A drone pilot's camera, 22 mm wide, hangs midway between two side plates whose inner faces are 42 mm apart. M2 screws pass through the plates into the camera's sides: one on the right, and two on the left, 7 mm apart. Round each screw, this part fills the gap between plate and camera. The camera tilts through 15 degrees, and one left-hand screw then travels in a 2.2 mm wide slot and is drawn tight to hold the setting, so the part must slide over the slot when loose and carry the clamp force when tight. Motor vibration is constant. At three an aircraft, the yearly need is 1,800.

The gap fixes the length: (42 - 22) / 2 = 10 mm. What remains open is the wall and the material. I choose 6061-T6, because a plastic sleeve would creep under the lock screw and let the camera drop during a race.

The outside is 4.5 mm. That bridges the 2.2 mm slot with 0.95 mm of bearing on each side, inside the broken edge, and still leaves 2.5 mm between the two sleeves that stand 7 mm apart. The 2.2 mm bore gives an M2 screw 0.1 mm all round.

It is turned and parted from bar in one go. The outer edges are broken by 0.2 mm, so they slide across the slot without digging in. Tumbling takes off the burrs, and anodising gives the end faces a hard surface to slide on.

The model, in build123d:

```python
"""Camera spacer."""

from build123d import *

M2_CLEAR = 2.2
EDGE_BREAK = 0.2
CHEEK_X = 21
EYE = 22
EYE_SPACER_D = 4.5


def flat(points):
    """The face inside these corners, looking up."""
    area = sum(a[0] * b[1] - a[1] * b[0] for a, b in zip(points, points[1:] + points[:1]))
    return Face(Wire.make_polygon(points if area > 0 else points[::-1]))


def post_profile(length, d, bore):
    """Half section (radius, z) of a turned post, its edges broken."""
    r, b, c = d / 2, bore / 2, EDGE_BREAK
    return [(b, 0), (r - c, 0), (r, c), (r, length - c), (r - c, length), (b, length)]


EYE_SPACER_L = CHEEK_X - EYE / 2
d = EYE_SPACER_D
length = EYE_SPACER_L

with BuildPart() as bush:
    with BuildSketch(Plane.XZ):
        add(flat(post_profile(length, d, M2_CLEAR)))
    revolve(axis=Axis.Z)

result = bush.part
```
